We need 1,200 of these sliding jaws a year, four to a gripper. Each carries the customer's finger and is pushed by a lever. Datum: the finger key's centre line, x outward from the gripper's axis; z = 0 is the guide plate's front face, z rearward.

- T-slot: neck 11 mm wide; flange way 18 mm wide from z = 6 to 11. The lips have a 0.4 mm chamfer underneath.
- Finger: M4 screws at x = ±7, key 4 mm wide and 1.5 mm high. It must clear the plate by at least 2 mm.
- Lever toe: rounded, 6.9 mm across and 4 mm thick, centred at x = 0, z = 5, with its end at z = 2.5. It enters from behind, and the jaw may be 2 mm off at that moment.
- The datum moves between radius 27 and about 21.5 mm on one opposite pair of jaws, and between 27 and about 22.2 mm on the other. Four jaws at 90° close together inside a plate of radius 40.

One jaw may take 513 N at z = −30. Greased, no wipers.

A couple of 513 N × 35 mm = 18 N m has to go into the T-slot, so the flange should be long. The outer end stops at x = 12, which is radius 39 when open. The inner end runs to x = −18 as a low nose, mitred at 45° so that four jaws can meet. The 25.5 mm of full-width flange bears on 2.1 mm each side, at up to 40 MPa.

That sliding pressure calls for a hard skin. I mill the jaw from 16MnCr5, case-harden it 0.4 mm deep with the threads plugged, and grind the sliding faces. The neck is 10.92 mm wide and the flange 4.92 mm thick, 0.08 mm under the slot.

The toe's pocket is 7 by 7 mm and sits between the M4 threads, with 1.5 mm of wall to each. Its floor is 2.5 mm thick under the key groove. A 1 mm lead-in at 45° helps draw in a misplaced jaw. The corners in the key groove, in the pocket and behind the nose are rounded against quench cracks. The pads stand 3 mm proud.

The model, in build123d:

```python
"""Jaw."""

import math
from build123d import *

EDGE, LEAD = 0.3, 0.5  # broken edges, lead-in chamfers
NECK_W = 11
TEE_Z = 6
TEE_T = 5
JAW_PLAY = 0.08  # the T-slot's anodising takes 0.03 of it
JAW_W, FLANGE_W = NECK_W - JAW_PLAY, 16
FLANGE_Z, JAW_BACK = TEE_Z + JAW_PLAY / 2, TEE_Z + TEE_T - JAW_PLAY / 2
PAD_L, PAD_H, KEY_W, KEY_DEPTH = 10, 3, 4, 2
JAW_END = KEY_W / 2 + PAD_L
NOSE_L, NOSE_Z, NOSE_W = 6, 1.5, 7
JAW_FILLET = 0.5  # in key groove and pocket and behind the nose, against cracks in the quench
RELIEF_W, RELIEF_DEPTH = 1, 0.2  # grinding relief under the flange
FINGER_THREAD, FINGER_PITCH, FINGER_DEPTH = 4, 14, 7
POCKET_L, POCKET_W, POCKET_Z, POCKET_CORNER = 7, 7, 1.5, 1.5  # takes the lever's tip
POCKET_LEAD = 1  # draws a jaw that lies 2 off its place onto the lever's tip
PITCH = {4: 0.7, 5: 0.8, 6: 1}
CLEARANCE = {4: 4.5, 5: 5.5, 6: 6.6}
POINT = 140  # the drills' point angle


def drilled(thread, depth):
    """How deep the tap drill goes for a blind thread."""
    return depth + 3 * PITCH[thread]


def chamfered(corners):
    """A half section's points. A corner is (r, z), (r, z, chamfer) or (r, z, (across, along))."""
    points = []
    for i, (r, z, *size) in enumerate(corners):
        if not size:
            points.append((r, z))
            continue
        across, along = size[0] if isinstance(size[0], tuple) else (size[0], size[0])
        for r1, z1, *_ in (corners[i - 1], corners[(i + 1) % len(corners)]):
            points.append((r + math.copysign(across, r1 - r), z) if abs(z1 - z) < 1e-6 else (r, z + math.copysign(along, z1 - z)))
    return points


def half_section(corners):
    with BuildSketch(Plane.XZ) as sketch:
        with BuildLine():
            Polyline(chamfered(corners), close=True)
        make_face()
    return sketch.sketch


def tapped_hole(thread, depth, mouth=EDGE, free=0):
    """A blind thread from z = 0 down, after a free length at clearance size."""
    r, core, end = thread / 2, (thread - PITCH[thread]) / 2, drilled(thread, depth)
    slope = 1 / math.tan(math.radians(POINT / 2))
    wide = CLEARANCE[thread] / 2 if free else r
    entry = [(wide, -free), (r, -free - (wide - r) * slope)] if free else []
    with BuildPart() as hole:
        revolve(half_section([(0, 0), (wide + mouth, 0), (wide, -mouth), *entry, (r, -depth), (core, -depth), (core, -end), (0, -end - core * slope)]), Axis.Z)
    return hole.part


def front(z=0):
    """A face that looks forward, toward the finger."""
    return lambda x, y: Location((x, y, z), (180, 0, 0))


NOSE_X = -JAW_END - NOSE_L
MITRE = (FLANGE_W - NOSE_W) / 2  # lets all four jaws close together
JAW_PLAN = [(JAW_END, FLANGE_W / 2), (JAW_END, -FLANGE_W / 2), (NOSE_X + MITRE, -FLANGE_W / 2), (NOSE_X, -NOSE_W / 2), (NOSE_X, NOSE_W / 2), (NOSE_X + MITRE, FLANGE_W / 2)]
FINGER_HOLES = [(-FINGER_PITCH / 2, 0), (FINGER_PITCH / 2, 0)]

with BuildPart() as jaw:
    with BuildSketch(Plane.XY.offset(-PAD_H)):
        Polygon(*JAW_PLAN[::-1], align=None)
    extrude(amount=PAD_H + JAW_BACK)
    with BuildSketch(Plane.YZ):
        with Locations((JAW_W / 2, FLANGE_Z)):
            Rectangle(FLANGE_W, FLANGE_Z + PAD_H, align=(Align.MIN, Align.MAX))
            Rectangle(RELIEF_DEPTH, RELIEF_W, align=(Align.MAX, Align.MAX))
        mirror(about=Plane.YZ)
    extrude(amount=-NOSE_X, both=True, mode=Mode.SUBTRACT)
    with BuildSketch(Plane.XZ):
        with Locations((0, -PAD_H)):
            RectangleRounded(KEY_W, 2 * KEY_DEPTH, JAW_FILLET)
        with Locations((NOSE_X, -PAD_H)):
            RectangleRounded(2 * NOSE_L, 2 * (PAD_H + NOSE_Z), JAW_FILLET)
    extrude(amount=FLANGE_W, both=True, mode=Mode.SUBTRACT)
    with BuildSketch(Plane.XY.offset(POCKET_Z)):
        RectangleRounded(POCKET_L, POCKET_W, POCKET_CORNER)
    extrude(amount=JAW_BACK - POCKET_Z, mode=Mode.SUBTRACT)
    fillet(jaw.edges(Select.LAST).group_by(Axis.Z)[0], JAW_FILLET)
    with BuildSketch(Plane.XY.offset(JAW_BACK)):
        RectangleRounded(POCKET_L + 2 * POCKET_LEAD, POCKET_W + 2 * POCKET_LEAD, POCKET_CORNER + POCKET_LEAD)
    extrude(amount=-POCKET_LEAD, taper=45, mode=Mode.SUBTRACT)
    with Locations([front(-PAD_H)(*at) for at in FINGER_HOLES]):
        add(tapped_hole(FINGER_THREAD, FINGER_DEPTH, LEAD), mode=Mode.SUBTRACT)

result = jaw.part
```
